This is the plug end of an M12 sensor. It holds four contacts, closes the barrel's light windows and lets resin in. Heights run from its rim.

- Socket: A-coded, IEC 61076-2-101; cup 8.2 mm. Plugging 30 N, twist 0.6 Nm.
- Pins: 1 mm, on a 5 mm circle, tips at 2.5. They crank between 11 and 13.9; the tails run on, 2.6 mm either side of the board's centre line.
- Barrel: end face at 0.4, 10.5 mm across; bore 9.6 to 13, tapering to 9 at 13.8, then an 8.5 throat from 15.65. Windows of 2.5 mm at 11, every 90 degrees. Between them, at 11.3, the wall is punched in by 0.35 mm, to a 2.5 mm radius.
- O-ring 7 x 1, compressed between 14 and 15.4.
- Board: tongue 3 x 0.8 mm, ending at 10.3, an LED on each face; 8 mm wide from 16.4.
- IP67. 100,000 a year.

Light must pass and the pins must be held, so the insert is a clear grey amorphous polyamide (PA6 stands for PA 6I/6T here), moulded round the four pins. Their cranks lie inside the plastic and anchor them.

A 10.7 mm flange, 0.4 mm thick, stops on the barrel's end and takes the plugging force. The body, 9.62 mm across, presses lightly into the bore and closes the windows. Four dished pockets receive the punched wall, against pull and twist. Beyond the body a 7.4 mm spigot gives the O-ring a 0.8 mm deep seat, for 18% squeeze.

The cup is 9 mm deep, with draft and a coding key 1.4 mm wide. A 1.8 mm port through its floor admits the resin, and a shallow recess seats the nozzle and later a stopper. Behind it, a cross-shaped pocket takes the tongue and LEDs and leaves 1.9 mm of plastic in front of each. It widens into a well where the resin ends.

Behind the side windows the plastic is 3.2 mm thick and may sink.

The model, in build123d:

```python
"""Plug insert. The plug's body, which also closes the windows; its origin is on the axis, at the rim."""

from math import atan2, cos, degrees, radians, sin, tan
from build123d import *

UP = (Align.CENTER, Align.CENTER, Align.MIN)
draft_angle, edge_break, corner_r = 0.5, 0.1, 0.2
mould_play, board_play, glue_gap = 0.2, 0.3, 0.05
seat_tight = 0.02  # a light press centres the insert in the barrel
barrel_z = 0.4
plug_seat_d = 9.6
windows = 4  # with a stake between each two
window_z = 11
stake_z, stake_angle = 11.3, 45
dish_r, dish_depth = 2.5, 0.35
flange_d = 10.7  # the insert stops with it on the barrel's end
cup_d, cup_depth, cup_lead_in = 8.2, 9, 0.3
key_w, key_tip, key_z = 1.4, 3.1, 0.5
pin_d, pin_circle, pin_tip_z, pin_chamfer = 1, 5, 2.5, 0.25
pin_signs = [(1, -1), (-1, -1), (-1, 1), (1, 1)]  # pin 1 is plus, 3 is 0 V, 4 the output, 2 spare
pin_offset = pin_circle / 2 * sin(radians(45))
insert_h, body_h, neck_d = 16, 12.7, 8.9
spigot_d = 7.4
gland_z = 14
pocket_z, pocket_l, pocket_w = 10, 5.8, 1.4
well_z = 13.5
port_d = 1.8
stopper_d = 2.5
stopper_head = 0.4
board_z = pocket_z + board_play  # a jig holds the board square and at this height as the pins are soldered
board_t = 0.8
tongue_w = 3
crank_at, crank_r, crank_angle = window_z - pin_tip_z, 2, 35
pad_l = 2.6
pad_y = 7.9
crank_side = pin_offset - (board_t + pin_d) / 2 - glue_gap  # toward the board, and as far toward its edge
crank_sin, crank_cos = sin(radians(crank_angle)), cos(radians(crank_angle))
crank_run = (crank_side / sin(radians(45)) - 2 * crank_r * (1 - crank_cos)) / crank_sin
crank_top = pin_tip_z + crank_at + 2 * crank_r * crank_sin + crank_run * crank_cos
tail_l = board_z + pad_y + pad_l / 2 - board_play - crank_top
pin_places = [Location((x * pin_offset, y * pin_offset, pin_tip_z), degrees(atan2(y, -x))) for x, y in pin_signs]


def stake_balls(radius, reach):
    """A ball at each stake, reaching in to this distance from the axis."""
    with BuildPart() as balls:
        with Locations((0, 0, stake_z)), PolarLocations(reach + radius, windows, stake_angle):
            Sphere(radius)
    return balls.part


def make_contact_pin():
    """Its origin is its tip. The crank, toward -x, also anchors it in the insert."""
    with BuildPart() as pin:
        with BuildLine(Plane.XZ):
            contact = Line((0, 0), (0, crank_at))
            bend = JernArc(contact @ 1, contact % 1, crank_r, crank_angle)
            run = PolarLine(bend @ 1, crank_run, direction=bend % 1)
            back = JernArc(run @ 1, run % 1, crank_r, -crank_angle)
            PolarLine(back @ 1, tail_l, direction=back % 1)
        with BuildSketch():
            Circle(pin_d / 2)
        sweep()
        chamfer(pin.faces().filter_by(Plane.XY).edges(), pin_chamfer)
    return pin.part


def resin_well():
    with BuildPart() as well:
        with BuildSketch(Plane.XY.offset(insert_h)):
            SlotOverall(pocket_l + mould_play, tongue_w + board_play + edge_break, rotation=90)
        extrude(amount=well_z - insert_h, taper=draft_angle)
    return well.part


flange, body, neck, spigot = flange_d / 2, (plug_seat_d + seat_tight) / 2, neck_d / 2, spigot_d / 2
mouth = cup_d / 2 + cup_depth * tan(radians(draft_angle))
with BuildPart() as insert:
    # cup for the cable socket, flange, body, and the O-ring's spigot
    with BuildSketch(Plane.XZ) as section:
        Polygon((0, cup_depth), (cup_d / 2, cup_depth), (mouth, cup_lead_in), (mouth + cup_lead_in, 0),
                (flange - edge_break, 0), (flange, edge_break), (flange, barrel_z), (body, barrel_z),
                (body, body_h), (neck, body_h + body - neck), (neck, gland_z), (spigot, gland_z),
                (spigot, insert_h - 2 * edge_break), (spigot - edge_break, insert_h), (0, insert_h), align=None)
        fillet([section.vertices().sort_by_distance(corner)[0]
                for corner in [(cup_d / 2, cup_depth), (spigot, gland_z)]], corner_r)
    revolve(axis=Axis.Z)
    # coding key, between pins 1 and 2
    with BuildSketch(Plane.XY.offset(cup_depth)):
        with Locations((0, -key_tip - key_w)):
            SlotOverall(2 * key_w, key_w, rotation=90)
        Circle(body - edge_break, mode=Mode.INTERSECT)
    extrude(amount=key_z - cup_depth, taper=draft_angle)
    # cross pocket for the board's tongue and LEDs, under the well
    with BuildSketch(Plane.XY.offset(well_z)):
        SlotOverall(pocket_l, pocket_w, rotation=90)
        RectangleRounded(tongue_w + board_play, pocket_w, 2 * corner_r)
    extrude(amount=pocket_z - well_z, taper=draft_angle, mode=Mode.SUBTRACT)
    fillet(insert.edges().filter_by_position(Axis.Z, pocket_z - edge_break, pocket_z + edge_break), corner_r)
    add(resin_well(), mode=Mode.SUBTRACT)
    # fill port; the nozzle, and then the stopper, seat in its recess
    with Locations((0, 0, cup_depth)):
        Cylinder(port_d / 2, pocket_z - cup_depth, align=UP, mode=Mode.SUBTRACT)
        Cylinder(stopper_d / 2 + glue_gap, stopper_head, align=UP, mode=Mode.SUBTRACT)
    add(stake_balls(dish_r, plug_seat_d / 2 - dish_depth), mode=Mode.SUBTRACT)
    add([place * make_contact_pin() for place in pin_places], mode=Mode.SUBTRACT)

result = insert.part
```
